Five equal pivot pins join the lift links of a scrubber's brush deck. A fitter should be able to draw them in the depot with hand tools.

Each pin crosses a pair of links whose outer faces are 179.2 mm apart; each link is 8 mm thick. At four of the places the links turn on polymer bushes of 12.1 mm bore, and the pin also passes two steel cheeks with 12.3 mm holes, 160 mm apart outside. The fifth pin sits in 12.3 mm holes in the links, and an actuator's rod end, 15.6 mm wide, pulls at its middle with up to 750 N.

The links swing 23 degrees. Dirty water splashes the joints. That makes 1,000 pins a year.

The fifth place decides the strength. Half the pull, 375 N, acts about 82 mm from the middle of each link, which gives 31 N m. A 12 mm bar has 170 mm³, so it sees about 180 MPa. Stainless 420 would bear that, but as soft drawn bar it rusts in dirty water. So the bar is stainless 304: even soft it yields only at about 200 MPa, drawn it is stronger, and it keeps a smooth face for the bushes.

All five are alike, so the depot stocks one pin. Each is cut from bright bar, whose drawn surface runs in the bushes as it is; only the ends are turned, with a 0.8 mm chamfer and a groove 9 mm in diameter and 1.2 mm wide.

Clips to DIN 6799 snap into the grooves and come off with a screwdriver. They stand 180.7 mm apart, which leaves 1.5 mm of end play over the links. The bar runs on 3.8 mm past each groove, so the clip has a solid shoulder, and is 190.7 mm long in all.

Three of the pins slide out to the left, under the scrubber's body. Two can't: the upper links' pin at the frame, and the actuator's. There the body's wall stands 155 mm from the left link, so behind a plain wall the pin would stop 35 mm short of coming free, and the body would have to be hoisted off the frame. So the body's designer is asked for two tubes of 26 mm bore, welded through both skins of the left flank, which holds water. One lies in line with the frame's pin. The other lies 99 mm ahead and 12 mm lower, in line with the actuator's pin when the deck stands on a new brush. Each leaves 7 mm all round the pin, which passes out through the flank.

The water filter's bowl hangs in the way of the frame's pin, so the fitter first shuts the tap and takes the filter off by its two hand nuts. Over a worn brush, the deck is packed up until the actuator's pin faces its tube. All five pins can then be drawn with hand tools, and the body stays on.

The model, in CadQuery:

```python
"""Link pin."""

import cadquery as cq

PIN_D = 12  # bright drawn bar, stainless 304; its surface runs in the bushes as it is
BUSH_ROOM, PIN_PLAY = 1.6, 1.5  # a bush's flange with its play; end play between a pin's clips
LINK_T = 8
CHEEK_HALF = 80

LINK_INSIDE = CHEEK_HALF + BUSH_ROOM
PIN_GRIP = round(2 * (LINK_INSIDE + LINK_T) + PIN_PLAY, 1)
GROOVE_D, GROOVE_WIDTH, PIN_END, PIN_CHAMFER = 9, 1.2, 5, 0.8  # grooves for DIN 6799 clips, size 9

pin_grooves = [-PIN_GRIP - GROOVE_WIDTH, 0]  # where the grooves of a pin begin

pin = (
    cq.Workplane("XY", origin=(0, 0, -PIN_GRIP - PIN_END))
    .circle(PIN_D / 2)
    .extrude(PIN_GRIP + 2 * PIN_END)
    .faces("<Z or >Z")
    .edges()
    .chamfer(PIN_CHAMFER)
)
for z in pin_grooves:
    groove = (
        cq.Workplane("XY", origin=(0, 0, z))
        .circle((PIN_D + 1) / 2)
        .circle(GROOVE_D / 2)
        .extrude(GROOVE_WIDTH)
    )
    pin = pin.cut(groove)

result = pin
```
